Wipes the nozzle plate of an inkjet head each time the carriage passes, in both directions.

- Datum: the top face of the acetal deck that carries it.
- Deck: 2 mm thick, with a through slot of 2.4 x 18 mm. Its long side lies across the carriage's travel, and the free room below ends 2 mm from the slot's middle on one side.
- Nozzle plate: passes 7.2 mm above the deck.
- Drag on the carriage: under 1 N.
- It meets water-based ink all its life and must not scratch the plate.
- Fitted by hand from above, without tools or glue, and it must not pull out in use.
- 10 to 45 °C. 3,000 a year, plus spares.

Water-based ink and a delicate plate call for soft rubber. EPDM stands up to the ink, and the blade is compression moulded with its holding barb in one piece.

The section is the same over the whole 18 mm, so the mould simply parts along it. The blade stands 8.1 mm above the deck and overlaps the plate by 0.9 mm. It thins from 1.2 mm at the foot to 0.8 mm at the tip, which spreads the bend further up the blade, though it stays sharpest at the foot. With a modulus of 5 MPa it drags with roughly 0.2 N, well under the limit. Both faces are alike, so it wipes the same both ways.

Below, a 2.5 mm neck fills the 2.4 mm slot with a slight squeeze. A barb 3.2 mm wide snaps out under the 2 mm deck, and a foot 4 mm wide rests on top, so the blade can neither sink nor pull out.

The part in FreeCAD (millimetres):

```python
"""Wiper."""

import FreeCAD as App
import Part
from FreeCAD import Vector

NOZZLE_Z = 117.2
SLED_Z = (102, 110)
WIPER_GIVE = 0.9

height = NOZZLE_Z + WIPER_GIVE - SLED_Z[1]
side = [(0.9, -3.6), (1.6, -2.3), (1.25, -2), (1.25, 0), (2, 0), (2, 1.2), (0.6, 1.2), (0.4, height)]
points = [Vector(x, -9, z) for x, z in side + [(-x, z) for x, z in side[::-1]]]
wiper = Part.Face(Part.makePolygon(points + points[:1])).extrude(Vector(0, 18, 0))

result = wiper
Part.show(result)
```
